In a stereo zoom, this carrier moves one lens of each eye's path together. x and y are from the midpoint between the two paths, square to them, as seen from below.
- Lenses 15 mm in diameter at y = ±11, cemented in.
- Guide rod, 4 mm, at (−15, −7), through a bronze sleeve 6 mm outside and 42 mm long. Second rod, 4 mm, at (−4, 25), only stops turning.
- The other carrier's rods stand at (−15, 7), with an 11 mm boss round it, and at (−4, −25).
- A 3 mm follower pin points along +x at y = 0, at the lenses' mid-height, and rests on a cam 25 mm across, whose axis stands at (23, 0).
- A motor 16 mm across stands upright beside the carrier at (15.1, −19.5).
- A spring 7.6 mm outside surrounds the sleeve. Its fixed seat is 3.8 to 27 mm above the lenses' mid-plane over the travel; at 13.2 mm the spring must be 26 mm long.
- Spring force up to about 5 N. Must not jam or shed dust. 200 a year.

Both lenses must stay in line while the carrier is pushed from one side, so everything is cut in one brass piece, with lens seats and guide bores in one set-up. Brass also slides directly on the steel second rod, through a 4.05 mm hole.

The plate is 6 mm thick. Each lens lies on a 1 mm ledge in a 15.03 mm seat. The 7 mm of metal between the seats holds the follower in a reamed press fit. Behind the lenses the outline is cut back to x = −9, which clears the other carrier's boss by 0.5 mm. In front it ends at x = 9, 1.5 mm short of the cam, and its round corner clears the motor by 0.3 mm.

A boss 11 mm across and 32 mm long surrounds most of the sleeve, whose 42 mm keep the off-centre push from jamming it. At the top of the travel only 0.8 mm is left between plate and spring seat. The spring therefore sinks into an 8.2 mm pocket in the boss, 15.8 mm deep, which gives it the required 26 mm when its seat is 13.2 mm above the lenses' mid-plane.

The part in CadQuery (millimetres):

```python
"""Compensator, upside down: z = 0 is the plate's upper face, toward the spring's fixed seat, and z runs down."""

import math
import cadquery as cq

ZOOM_TURN = 300

SEAT_UNDER = 0.02
HEAD_HIGH = 115
STEREO = [(0, -11), (0, 11)]  # the two light paths
ZOOM_PLATE_Z = 39
ZOOM_LENS = 15
ZOOM_FACTORS, ZOOM_FOCALS = (0.4, 2.4), (59, -18, 33, -47)  # front lens, variator, compensator and rear lens
FOLLOWER = 3
CARRIER_PLAN = [(9, -20, 8.9), (9, 14.2, 8.9), (0.5, 22.7, 3.2), (0.5, 29.5, 4.4), (-9, 29.5, 4.4), (-9, -2, 3.2), (-20, -2, 4.9), (-20, -10, 4.9), (-2.4, -20, 8.9)]
LENS_CARRIER, GUIDE_ROD, STEADY_ROD, GUIDE_D, GUIDE_HIGH = 6, (-15, -7), (-4, 25), 11, 32
GUIDE_SLEEVE = (4.03, 6, 42)  # it bears from the follower's plane on: on the steepest flank friction takes 0.25 of the cam's push when greased, 0.55 at 0.2 and 0.92 at 0.3
ZOOM_SPRING = {"wire": 0.5, "outer": 7.6, "active_coils": 14, "free_length": 47, "fitted_length": 26}  # 0.9 to 4.5 N
CAP_SPIGOT = 4

FRONT_LENS_Z = ZOOM_PLATE_Z + 2.5
REAR_LENS_Z = FRONT_LENS_Z + ZOOM_FOCALS[0] + 4 * (ZOOM_FOCALS[1] + ZOOM_FOCALS[2]) + ZOOM_FOCALS[3]


def zoom_heights(turn):
    """Where variator and compensator stand at a turn of the cam from its middle; equal turns change the factor in equal ratios."""
    front, variator, compensator, rear = map(abs, ZOOM_FOCALS)
    least, most = ZOOM_FACTORS
    both_scales = least * (most / least) ** (turn / ZOOM_TURN + 0.5) * rear / front
    first_scale = (math.sqrt(variator) + math.sqrt(compensator * both_scales)) / (math.sqrt(variator) + math.sqrt(compensator / both_scales))
    return FRONT_LENS_Z + front - variator * (1 + 1 / first_scale), REAR_LENS_Z + rear - compensator * (1 + both_scales / first_scale)


VARIATOR_Z, COMPENSATOR_Z = zoom_heights(0)
seat_off = HEAD_HIGH - CAP_SPIGOT - COMPENSATOR_Z
spring_depth = ZOOM_SPRING["fitted_length"] - seat_off + LENS_CARRIER / 2

carrier = cq.Workplane("XY").polyline([(x, y) for x, y, _ in CARRIER_PLAN]).close().extrude(LENS_CARRIER)
for x, y, radius in CARRIER_PLAN:
    carrier = carrier.edges(cq.selectors.NearestToPointSelector((x, y, LENS_CARRIER / 2))).fillet(radius)

guide = cq.Workplane("XY").center(*GUIDE_ROD)
lens_seats = cq.Workplane("XY", origin=(0, 0, 1)).pushPoints(STEREO).circle((ZOOM_LENS + 0.03) / 2).extrude(LENS_CARRIER - 1)
follower_hole = cq.Workplane("YZ").center(0, LENS_CARRIER / 2).circle((FOLLOWER - SEAT_UNDER) / 2).extrude(10)

carrier = (
    carrier.union(guide.circle(GUIDE_D / 2).extrude(GUIDE_HIGH))
    .cut(cq.Workplane("XY").pushPoints(STEREO).circle((ZOOM_LENS - 1) / 2).extrude(LENS_CARRIER))
    .cut(lens_seats)
    .cut(cq.Workplane("XY").center(*STEADY_ROD).circle(4.05 / 2).extrude(LENS_CARRIER))
    .cut(cq.Workplane("XY").center(*GUIDE_ROD).circle(GUIDE_SLEEVE[1] / 2).extrude(GUIDE_HIGH))
    .cut(cq.Workplane("XY").center(*GUIDE_ROD).circle((ZOOM_SPRING["outer"] + 0.6) / 2).extrude(spring_depth))
    .cut(follower_hole)
)

result = carrier
```
